- Where a tether enters a swimming robot, this part must take its pull, up to 20 N, so that none reaches the plug.
- Tether: Ø3, soft polyurethane over two power cores and a thin data pair. Don't crush it; bend its middle line to radius 10 or more.
- It stands on a 3 mm metal plate with two M3 threads, 13 apart across the line. Datum: midway between them, on the plate's top; x aft.
- The line comes from aft, lying on the plate, and must leave straight up.
- A deck covers the part from x −8 aft, with its underside at z 7 and its top at z 10. The line must not rub on its edge.
- A round boss, 6 high, begins at x −15.
- Under water, outdoors; opened now and then for service.
- Four a year.

Groove, ribs and a curved guide in one small piece call for printing; sintered PA12 is tough and needs no tool for four a year.

- The block is 9 × 22 × 6.5 mm, so it fits under the deck with 0.5 mm to spare. Two countersunk M3 screws hold it.
- Its groove, 3.6 wide and 3.2 high, holds the line loosely. Three round ribs of 1 mm radius leave 2.6 mm under them and squeeze the jacket by 0.4 mm, or 13%. The jacket can spread between them, so the cores aren't crushed. Whether this holds 20 N is to be tested.
- In front a horn of 8.5 mm radius turns the line upward, which bends its middle to 10 mm. The horn is cut away for the deck and stands between the deck's edge and the line.
- The gap under the ribs is checked with pin gauges, as it sets the grip.

The part in OpenSCAD (millimetres):

```openscad
// Line clamp.

$fn = 96;

M3_CLEAR = 3.4;
CSK_D = 6.8;  // ISO 10642 M3
PRINT_PLAY = 0.3;
PLATE = 3;
COLLAR_Z = 74;
DECK_Z = 84;
DECK_X = 30;
LINE_D = 3;
LINE_BEND = 10;
CLAMP = [9, 22, 6.5];
CLAMP_X = 38;
CLAMP_SCREW_Y = 6.5;
HORN_W = 8;
GROOVE_W = LINE_D + 0.6;
GROOVE_H = LINE_D + 0.2;
CLAMP_SQUEEZE = 0.4;
RIBS = 3;
RIB_R = 1;
RIB_PITCH = 3;
HORN_AT = [34, COLLAR_Z + PLATE + LINE_D / 2 + LINE_BEND];  // x and z of the middle of the line's bend
CORNER_R = 2;
HORN_FILLET = 1;
eps = 0.01;

horn_x = HORN_AT[0] - CLAMP_X;
horn_z = HORN_AT[1] - COLLAR_Z - PLATE;

module block(x0, x1, y0, y1, z0, z1) {
    translate([x0, y0, z0])
        cube([x1 - x0, y1 - y0, z1 - z0]);
}

module rounded_rectangle(x, y, r) {
    offset(r = r)
        square([x - 2 * r, y - 2 * r], center = true);
}

module rounded_disc(r, h, fillet) {
    rotate_extrude()
        intersection() {
            rounded_rectangle(2 * r, h, fillet);
            translate([0, -h])
                square([2 * r, 2 * h]);
        }
}

module horn() {
    difference() {
        intersection() {
            translate([horn_x, 0, horn_z])
                rotate([90, 0, 0])
                    rounded_disc(LINE_BEND - LINE_D / 2, HORN_W, HORN_FILLET);
            block(horn_x - LINE_BEND, horn_x, -HORN_W, HORN_W, 0, DECK_Z - COLLAR_Z);
        }
        // room for the deck
        block(DECK_X - CLAMP_X - PRINT_PLAY, 0, -HORN_W, HORN_W, CLAMP[2], horn_z);
    }
}

module groove() {
    rotate([90, 0, 90])
        linear_extrude(2 * CLAMP[0], center = true)
            hull()
                for (side = [-1, 1])
                    translate([0, side * (GROOVE_H - GROOVE_W / 2)])
                        circle(d = GROOVE_W);
}

module ribs() {
    for (i = [0 : RIBS - 1])
        translate([(i - (RIBS - 1) / 2) * RIB_PITCH, 0, LINE_D - CLAMP_SQUEEZE + RIB_R])
            rotate([90, 0, 0])
                cylinder(r = RIB_R, h = GROOVE_W + 1, center = true);
}

module screw_hole() {
    sink = (CSK_D - M3_CLEAR) / 2;
    translate([0, 0, -eps])
        cylinder(d = M3_CLEAR, h = CLAMP[2] + 2 * eps);
    translate([0, 0, CLAMP[2] - sink])
        cylinder(r1 = M3_CLEAR / 2, r2 = CSK_D / 2 + eps, h = sink + eps);
}

module clamp() {
    difference() {
        union() {
            linear_extrude(CLAMP[2])
                rounded_rectangle(CLAMP[0], CLAMP[1], CORNER_R);
            horn();
        }
        groove();
        for (y = [-CLAMP_SCREW_Y, CLAMP_SCREW_Y])
            translate([0, y, 0])
                screw_hole();
    }
    ribs();
}

clamp();
```
